Each arm of a white toy robot is moulded in ABS and carries a small black badge at the elbow, purely for looks. Datum: the middle of its seat; y up along the forearm, z out of the arm.

- Seat: a flat-floored recess with six sides and rounded corners. The badge's corners before rounding are (±2.8, -4.3), (±4.2, -1.4) and (±3.3, 4.3) mm; the recess is 0.1 mm larger all round and opens outward by 1 degree. The arm is rounded there, so the recess is about 3.1 mm deep at its upper end and almost nothing at the flank toward the robot's body.
- A hole in the middle of the floor is 2.46 mm across and 3 mm long.
- The badge should stand out from the seat and show a small dent, like a joint's cover.
- Children from three years handle it. It must not come off, and it must have no sharp edges.
- Two per robot, 200,000 a year.

The recess fixes the outline, so the choices left are how the badge holds and how it looks. I mould it in black ABS: the colour cannot wear off, and it bonds well to the arm, which is ABS too.

A peg, 2.4 mm across and 3 mm long, fills the hole with 0.03 mm all round for adhesive. It adds bonded area and keeps the badge from being pushed sideways. A 0.3 mm chamfer leads it in. The outline is wider above the middle of its lower half than at either end, so the badge fits only one way up.

The body is 3.6 mm thick, so it stands out by about 0.5 mm even where the recess is deepest. Its sides lean in by 3 degrees, so it leaves the cavity easily and its outer face stays clear of the recess. The outer edge has a 0.7 mm radius for small fingers. The dent is 4 x 3 mm and 0.7 deep, with sloping sides. The mould parts at the flat back, where no line shows.

The model, in FreeCAD:

```python
"""Elbow spot."""

import math
import FreeCAD as App
import Part
from FreeCAD import Vector

SPOT_T = 3.6
SPOT = [(2.8, -4.3), (4.2, -1.4), (3.3, 4.3)]  # half of its six-sided outline
SPOT_DENT_W, SPOT_DENT_H, SPOT_DENT_Z, SPOT_DENT_DEPTH = 4, 3, 1.4, 0.7
PEG_D, PEG_L = 2.4, 3


def tan(angle):
    return math.tan(math.radians(angle))


def both(half):
    """An outline from its right half."""
    return [*half, *((-x, z) for x, z in half[::-1] if x)]


def rounded(points, r, more, z):
    """A counterclockwise outline at height z with corners r, then made so much larger."""
    corners = [Vector(x, y, z) for x, y in points]
    normals = []
    for i, p in enumerate(corners):
        way = (p - corners[i - 1]).normalize()
        normals.append(Vector(way.y, -way.x, 0))

    arcs = []
    for i, p in enumerate(corners):
        n1, n2 = normals[i], normals[(i + 1) % len(corners)]
        centre = p - (n1 + n2) * (r / (1 + n1.dot(n2)))
        middle = (n1 + n2).normalize()
        arcs.append([centre + n * (r + more) for n in (n1, middle, n2)])

    edges = []
    for i, arc in enumerate(arcs):
        edges.append(Part.Arc(*arc).toShape())
        edges.append(Part.LineSegment(arc[2], arcs[(i + 1) % len(arcs)][0]).toShape())
    return Part.Wire(edges)


def drafted(points, r, z0, z1, draft):
    """An outline with corners r at z0, drawn out to z1; with draft it widens on its way."""
    more = abs(z1 - z0) * tan(draft)
    return Part.makeLoft([rounded(points, r, 0, z0), rounded(points, r, more, z1)], True, True)


piece = drafted(both(SPOT), 1.2, 0, SPOT_T, -3)
piece = piece.makeFillet(0.7, [e for e in piece.Edges if e.CenterOfMass.z > SPOT_T - 0.01])

dent = both([
    (SPOT_DENT_W / 2, SPOT_DENT_Z - SPOT_DENT_H / 2),
    (SPOT_DENT_W / 2, SPOT_DENT_Z + SPOT_DENT_H / 2),
])
piece = piece.cut(drafted(dent, 0.8, SPOT_T, SPOT_T - SPOT_DENT_DEPTH, -15))

peg = Part.makeCylinder(PEG_D / 2, PEG_L, Vector(0, 0, -PEG_L))
peg = peg.makeChamfer(0.3, [e for e in peg.Edges if e.CenterOfMass.z < -PEG_L + 0.01])

result = piece.fuse(peg)
Part.show(result)
```
